- Closes the rear of a sheet-metal cover over a bearing and slip ring, and carries a hose cap.
- Datum: the spindle's axis.
- Folded cover, 2 mm sheet: inside width 150.4, inside top 84 above the axis, upper corners cut by 22 at 45 degrees. A sloping belly sheet meets this piece 78 below the axis. All three become one part.
- Cap: 150 across, bore 116, held by four M6 screws on a 136 circle at 45 degrees. It comes off for service, when the inside of the cover can't be reached.
- A cable and an air line pass through the cap's bore.
- Load: the weight and tug of a hose 66 across.
- Weld spatter and dust outside. 200 a year.

The cap's screws must hold without anyone reaching behind them. So this piece is 4 mm thick, twice the cover's sheet, and the four M6 threads are cut straight into it; that is four turns each, enough for a hose. Weld nuts on thinner sheet would add four pieces.

The outline is 150.4 × 162 mm with the two upper corners clipped, and fills the folded cover from inside. Its upper corners are rounded to 2, to lie in the bends. The opening is 116 mm, like the cap's bore, so the lines meet no step.

The piece is S235, which welds cleanly to the thin cover. DC01 would weld as cleanly, but it is cold-rolled sheet, normally made only up to 3 mm, and this piece is 4. The cap's edge comes within 0.2 mm of the seams at the sides, so these are welded from inside, before the belly sheet goes on; a bead outside would hold the cap off. The piece is laser-cut and tapped, and zinc-plated only after welding, which protects the seams too.

The model, in build123d:

```python
"""Tail cover end."""

from collections import namedtuple
from functools import cache
from math import cos, hypot, radians, sin, sqrt
from build123d import *

TAIL_PAD_N = -162
TAIL_FOOT_T = 42
TAIL_FOOT_TOP = TAIL_PAD_N + TAIL_FOOT_T
BLOCK_W = 150
BLOCK_TOP = 84
BLOCK_CLIP = 22
SHROUD_T = 2
SHROUD_PLAY = 0.2
SHROUD_END_T = 4  # S235; DC01 is normally made only up to 3
SHROUD_END_N = -78
CAP_BORE = 116
CAP_BOLT_R = 68
PITCH = {3: 0.5, 4: 0.7, 5: 0.8, 6: 1, 8: 1.25, 10: 1.5, 12: 1.75, 16: 2, 20: 2.5}
LOW = (Align.CENTER, Align.CENTER, Align.MIN)


def polar(r, angle):
    return (r * cos(radians(angle)), r * sin(radians(angle)))


def circle_of(r, count, start=0):
    return [polar(r, start + 360 * k / count) for k in range(count)]


def level(z):
    return Plane.XY.offset(z)


Holes = namedtuple("Holes", "kind face spots d depth through head pitch")


def tapped(face, spots, d, depth, through=False, pitch=None):
    return Holes("tap", face, list(spots), d, depth, through, None, pitch or PITCH[d])


def pilot_of(holes):
    """Diameter and full depth of the drill that opens a hole."""
    if holes.kind == "tap":
        return round(holes.d - holes.pitch + 0.01, 1), holes.depth + 2.5 * holes.pitch
    return (holes.d - 0.2, holes.depth + 1.5) if holes.kind == "ream" else (holes.d, holes.depth)


def drill(*patterns):
    """Takes patterns of holes out of the part being built."""
    for holes in patterns:
        r, (pilot, deep) = holes.d / 2, pilot_of(holes)
        form = [(0, 0), (r, 0), (r, -holes.depth)]
        if holes.head:
            wide, sunk = holes.head
            form[1:2] = [(wide / 2, 0), (wide / 2, -sunk), (r, -sunk)] if sunk else [(wide / 2, 0), (r, r - wide / 2)]
        if holes.through:
            form.append((0, -holes.depth))
        else:
            form[-1:] = [form[-1], (pilot / 2, -holes.depth), (pilot / 2, -deep)] if holes.kind == "tap" else [(r, -deep)]
            form.append((0, -deep - 0.3 * pilot))
        cutter = turned(form)
        with Locations(*seats(holes, sunk=False)):
            add(cutter, mode=Mode.SUBTRACT)


def seats(holes, lift=0, sunk=True):
    """Where the heads of the screws bear."""
    deep = holes.head[1] or 0 if holes.head and sunk else 0
    return [holes.face.location * Pos(x, y, lift - deep) for x, y in holes.spots]


def section(points, rounds=(), radius=0):
    """A polygon, with the corners named in rounds filleted."""
    with BuildSketch() as sketch:
        Polygon(*points, align=None)
        if rounds:
            fillet([v for v in sketch.vertices() if any(hypot(v.X - x, v.Y - y) < 0.01 for x, y in rounds)], radius)
    face = sketch.sketch.face()
    return face if face.normal_at().Z > 0 else -face


def turned(profile, rounds=(), radius=0):
    with BuildPart() as part:
        revolve(Plane.XZ * section(profile, rounds, radius), Axis.Z)
    return part.part


def block_outline(grow=0, foot=TAIL_FOOT_TOP):
    """The section of the block that holds the bearing under the cover: (across, up) from the spindle's axis, grown on its sides and top."""
    y, z, clip = BLOCK_W / 2 + grow, BLOCK_TOP + grow, BLOCK_CLIP + grow * (2 - sqrt(2))
    return [(y, foot), (y, z - clip), (y - clip, z), (clip - y, z), (-y, z - clip), (-y, foot)]


CAP_BOLTS = circle_of(CAP_BOLT_R, 4, 45)
SHROUD_END_HOLES = {"cap": tapped(level(SHROUD_END_T), CAP_BOLTS, 6, SHROUD_END_T, True)}


@cache
def make_tail_cover_end():
    outline = [(y, z - SHROUD_PLAY) for y, z in block_outline(SHROUD_PLAY, SHROUD_END_N + SHROUD_PLAY)]
    with BuildPart() as part:
        extrude(section(outline, outline[1:-1], SHROUD_T), SHROUD_END_T)
        Cylinder(CAP_BORE / 2, SHROUD_END_T, align=LOW, mode=Mode.SUBTRACT)
        drill(*SHROUD_END_HOLES.values())
    return part.part


result = make_tail_cover_end()
```
